An M10 stud at up to 1,000 V passes square through an earthed steel wall 1.5 mm thick, and this part insulates it at the front and through the hole. Measured from the wall's front face on the stud's axis, the hole is 18.6 mm across, and an insulating cap behind the wall has a recess 19.5 mm across and 13.5 mm deep, open toward the wall. At the front, a 20 mm steel washer presses on the part through a mica washer with a 12.5 mm bore, under a clamp force of about 15 kN that must last while a link from a 500 °C grid warms the stud. The surface path from stud to wall must be at least 14 mm, for a 3 kV test in dusty air; 2,000 are needed a year.

Under 15 kN a warm plastic would creep and the terminal would work loose, so I use steatite. The force falls on the ring between the mica's bore and the steel washer's rim, 191 mm², so 15,000/191 = 79 MPa. Most of that ring lies within the hole's rim, so the body also bends: to be tested.

A plain collar would leave the stud facing the bare edge of the hole. An 18 mm spigot, 14 mm long, therefore passes through the wall and 12.5 mm into the cap. Leakage must cross the spigot's end and run back along its side, nearly 16 mm in all. At the front, the body is 32 mm across and 18 mm long, and its side alone gives 16 mm.

The part is dry-pressed along its axis and fired, so every step faces along that axis and there is no undercut. Firing scatters sizes by about 2%: the spigot may reach 18.4 mm and still enter the hole, and the 11 mm bore may shrink to 10.8 mm and still pass the stud. Chamfers on the outer edges resist chipping.

The model, in CadQuery:

```python
"""Terminal bush."""

import cadquery as cq

CERAMIC_CHAMFER = 1
BUSH_DIA, BUSH_L, BUSH_BORE = 32, 18, 11
SPIGOT_DIA = 18
SPIGOT_L = 14

spigot = (
    cq.Workplane("XY")
    .circle(SPIGOT_DIA / 2)
    .extrude(-SPIGOT_L)
    .faces("<Z")
    .edges()
    .chamfer(CERAMIC_CHAMFER / 2)
)

bush = (
    cq.Workplane("XY")
    .circle(BUSH_DIA / 2)
    .extrude(BUSH_L)
    .edges("%CIRCLE")
    .chamfer(CERAMIC_CHAMFER)
    .union(spigot)
    .faces(">Z")
    .workplane()
    .hole(BUSH_BORE)
)

result = bush
```
